This shaft turns and backs the soft rotor of a solvent valve. Heights are in mm from the valve's mounting face; angles from the motor's key.

- Motor shaft: 5.98 diameter, up to 18. Its 2 mm key spans 3 to 17 and reaches 3.8 from the axis. Rotor drag is 1.5 N m.
- Springs push up with 1,110 N through a thrust bearing, 12 × 26, from 22.6 to 31.6. This load must reach the rotor as it wears by 0.3.
- Rotor: its back is at 39, with three 3 mm drive pins at radius 7.5 and 60°, 195° and 285°.
- Housing bore: 28.2, from 19 to 36. Leaked solvent above must not reach the bearing.
- Position disc: 11 bore, from 2 to 9, held by a set screw at 180°.
- 800 needed yearly.

The spring load decides the form: a 12 mm stem through the bearing and a 28.05 mm flange, 7.4 mm thick, that stands on it and backs the rotor. The shaft must slide as the rotor wears, so it isn't clamped to the motor. A 6 mm socket fits over the motor shaft with 4 mm free above its tip, and the key alone carries the torque. 1.5 N m at 3.4 mm is 440 N, on 0.8 × 12 mm of flank, or 46 MPa.

The keyway is broached. A 3 mm cross hole at its upper end gives the tool somewhere to run out.

A groove in the flange, 24.9 mm at its floor, holds a 2 mm O-ring squeezed by 17 %, which keeps solvent off the bearing. The lower end is turned to 10.98 mm for the disc, with a milled flat for its screw. Three holes, 3.3 mm deep, take the pins. It is passivated 316, since the leak wets the flange.

The part in FreeCAD (millimetres):

```python
"""Valve shaft. Its flange backs the rotor and stands on the thrust bearing. It slides on the motor's key, so the disc springs alone load the rotor as it wears."""

import math
import FreeCAD as App
import Part
from FreeCAD import Vector

VALVE_BORE, SPRING_SEAT, DISC_HIGH, DISCS, THRUST_HIGH = 28.2, 19, 1.2, 3, 9
THRUST_Z = SPRING_SEAT + DISCS * DISC_HIGH
FLANGE_Z = THRUST_Z + THRUST_HIGH
SHAFT_GROOVE = (24.9, FLANGE_Z + 1.2, FLANGE_Z + 3.9)
HUB_D = 11
HUB_Z = (2, 9)
HUB_FLAT = 5
SOCKET_D = 6
SOCKET_Z = 22
KEYWAY = (2.04, 4)
RUN_OUT_Z = 20
ROTOR_PIN_R, ROTOR_PIN_ANGLES, ROTOR_Z = 7.5, (60, 195, 285), 39  # unevenly spaced: the rotor fits one way


def block(x, y, z):
    return Part.makeBox(x[1] - x[0], y[1] - y[0], z[1] - z[0], Vector(x[0], y[0], z[0]))


def turned(profile):
    """A section of (diameter, z) points, turned about z."""
    points = [Vector(d / 2, 0, z) for d, z in profile]
    face = Part.Face(Part.makePolygon(points + points[:1]))
    return face.revolve(Vector(0, 0, 0), Vector(0, 0, 1), 360)


ROTOR_PINS = [(ROTOR_PIN_R * math.cos(a), ROTOR_PIN_R * math.sin(a)) for a in map(math.radians, ROTOR_PIN_ANGLES)]

flange, hub, (groove, low, high), (foot, shoulder) = VALVE_BORE - 0.15, HUB_D - 0.02, SHAFT_GROOVE, HUB_Z
shaft = turned([(SOCKET_D + 0.6, foot), (hub - 0.6, foot), (hub, foot + 0.3), (hub, shoulder), (11.6, shoulder), (11.98, shoulder + 0.5), (11.98, FLANGE_Z), (flange, FLANGE_Z), (flange, low), (groove, low), (groove, high),
                (flange, high), (flange, ROTOR_Z), (0, ROTOR_Z), (0, SOCKET_Z), (SOCKET_D, SOCKET_Z), (SOCKET_D, foot + 0.3)])
shaft = shaft.cut(Part.makeCylinder(1.5, flange / 2, Vector(0, 0, RUN_OUT_Z), Vector(1, 0, 0)))
shaft = shaft.cut(block((0, KEYWAY[1]), (-KEYWAY[0] / 2, KEYWAY[0] / 2), (foot, RUN_OUT_Z)))
shaft = shaft.cut(block((-HUB_D, -HUB_FLAT), (-HUB_D / 2, HUB_D / 2), HUB_Z))
for x, y in ROTOR_PINS:
    shaft = shaft.cut(Part.makeCylinder(1.5, 3.3, Vector(x, y, ROTOR_Z - 3.3)))

result = shaft.removeSplitter()
Part.show(result)
```
